Inside a pool robot, the supply cable must be held so that a pull never reaches its plug. Two of these pieces close round the cable from opposite sides.

Datum: the cable's axis, with height 0 at the clamp's lower end.
- Cable: 12 mm across, soft jacket. From height 10 to 14 it wears a rubber sleeve 15 mm across, which must be gripped too.
- Two fixed ribs, each 1.95 mm thick at the lower edge, stand 18.6 mm either side of the axis. Their lower edges are at height 14, and they run 28 mm to both sides of the joint between the pieces. The clamp bears up against them.
- Pull: 100 N upward, to IEC 60335-1. The clamp must not turn with the cable.
- Chlorinated water up to 35 °C. Fitted by hand, after the cable is threaded through.
- 60,000 a year.

Both sides of the cable can use one moulding if each piece has a screw's clearance hole on one side and its pilot on the other. Turned round, the holes meet. The screws are 3.5 mm, 14.5 mm from the axis.

Smooth jaws would lean on friction alone, so two ribs, each 1.6 mm wide, reach 0.7 mm into the jacket. The upper 4 mm open to 14.5 mm and squeeze the 15 mm sleeve. A gap of 1 mm between the faces makes sure that the screws close on the cable and not on plastic.

The top edge bears on both fixed ribs, so 100 N splits into four contacts of 25 N. Ears rise 3.5 mm outside the ribs and stop the clamp from turning. I choose acetal because it hardly swells in water and holds a formed thread. The back is cored out to a 3.5 mm plate, which keeps the thickness even for moulding.

The model, in CadQuery:

```python
"""Cable clamp. One of two like halves, split on z = 0, with the cable along Y, which is the height. Screwed together they bite into its jacket, and bear on the two fixed ribs when it is pulled."""

import math
import cadquery as cq

DRAFT = 0.6
SLOPE = math.tan(math.radians(DRAFT))
BIG, MID, SMALL = 4.2, 3.5, 2.9  # thread-forming screws
PILOT = {BIG: 3.3, MID: 2.8, SMALL: 2.3}
CLEAR = {BIG: 4.6, MID: 3.9, SMALL: 3.3, 4: 4.5}
BOSS = {BIG: 9, MID: 7.6, SMALL: 6.4}
CABLE_D = 12
CLAMP_H = 14
CLAMP_HALF = 23.3
CLAMP_T = 9.5
CLAMP_GAP = 1
CLAMP_SEAT = 4
CLAMP_SCREW = 14.5
CLAMP_STOP = 18.6
CLAMP_BITE, TAIL_D, TAIL_L = 0.7, 15, 4  # its ribs press into the cable's jacket; it also grips the rubber sleeve, here called the tail

face, ear = CLAMP_GAP / 2, CLAMP_STOP + 1.3
bolt, nut = [(side * CLAMP_SCREW, CLAMP_H / 2) for side in (-1, 1)]


def outline(z, inset=0):
    """The clamp's outline at height z, with its two ears, moved inward by inset."""
    lean = inset * (math.hypot(0.5, 3.5) - 0.5) / 3.5  # sideways shift of the ears' sloping flanks
    right = [
        (CLAMP_HALF - inset, inset),
        (CLAMP_HALF - inset, CLAMP_H + 3.5 - inset),
        (ear + 0.5 + lean, CLAMP_H + 3.5 - inset),
        (ear + lean, CLAMP_H - inset),
    ]
    points = right + [(-x, y) for x, y in reversed(right)]
    return (
        cq.Sketch()
        .polygon(points + points[:1])
        .vertices("<Y")
        .fillet(1.5 - inset)
        .reset()
        .vertices(">Y")
        .fillet(0.5 - inset)
        .reset()
        .moved(cq.Location(cq.Vector(0, 0, z)))
    )


# The bore, turned about the cable's axis
cable_r, bite_r, tail_r = CABLE_D / 2, CABLE_D / 2 - CLAMP_BITE, (TAIL_D - 0.5) / 2
bore = (
    cq.Workplane("XY")
    .polyline(
        [
            (0, 0),
            (cable_r, 0),
            (cable_r, 2),
            (bite_r, 2),
            (bite_r, 3.6),
            (cable_r, 3.6),
            (cable_r, 6.4),
            (bite_r, 6.4),
            (bite_r, 8),
            (cable_r, 8),
            (cable_r, CLAMP_H - TAIL_L),
            (tail_r, CLAMP_H - TAIL_L),
            (tail_r, CLAMP_H),
            (0, CLAMP_H),
        ]
    )
    .close()
    .revolve(360, (0, 0, 0), (0, 1, 0))
)

# The hollow in the back
pocket = (
    cq.Workplane("XY", origin=(0, CLAMP_H / 2, CLAMP_T))
    .placeSketch(cq.Sketch().rect(2 * CLAMP_HALF - 4.2, CLAMP_H - 4).vertices().fillet(1.5))
    .extrude(CLAMP_SEAT - CLAMP_T, taper=DRAFT)
)

# The wall around the cable
wall_r, wall_z = (CABLE_D + 5.6) / 2, CLAMP_SEAT - 1
wall_x = math.sqrt(wall_r**2 - wall_z**2)
wall = (
    cq.Workplane("XZ", origin=(0, CLAMP_H - 1, 0))
    .moveTo(-wall_x, wall_z)
    .threePointArc((0, wall_r), (wall_x, wall_z))
    .close()
    .extrude(CLAMP_H - 2)
)

boss = (
    cq.Workplane("XY", origin=(*nut, CLAMP_SEAT))
    .circle(BOSS[MID] / 2)
    .extrude(CLAMP_T + 2 - CLAMP_SEAT, taper=DRAFT)
)

# The cored hole for a thread-forming screw, with its lead-in
mouth, depth = cq.Vector(*nut, face), CLAMP_T + 0.3 - face
pilot_r, lead_r = (PILOT[MID] + 0.15) / 2, (PILOT[MID] + 1) / 2
pilot = cq.Workplane(obj=cq.Solid.makeCone(pilot_r, pilot_r - depth * 0.013, depth, mouth)).union(
    cq.Workplane(obj=cq.Solid.makeCone(lead_r, lead_r - 0.5, 0.5, mouth))
)

clearance = (
    cq.Workplane("XY", origin=(*bolt, face))
    .circle(CLEAR[MID] / 2)
    .extrude(CLAMP_SEAT - face)
)

result = (
    cq.Workplane("XY")
    .placeSketch(outline(face), outline(CLAMP_T, (CLAMP_T - face) * SLOPE))
    .loft(ruled=True)
    .cut(pocket)
    .union(wall)
    .union(boss)
    .cut(bore)
    .cut(pilot)
    .cut(clearance)
)
```
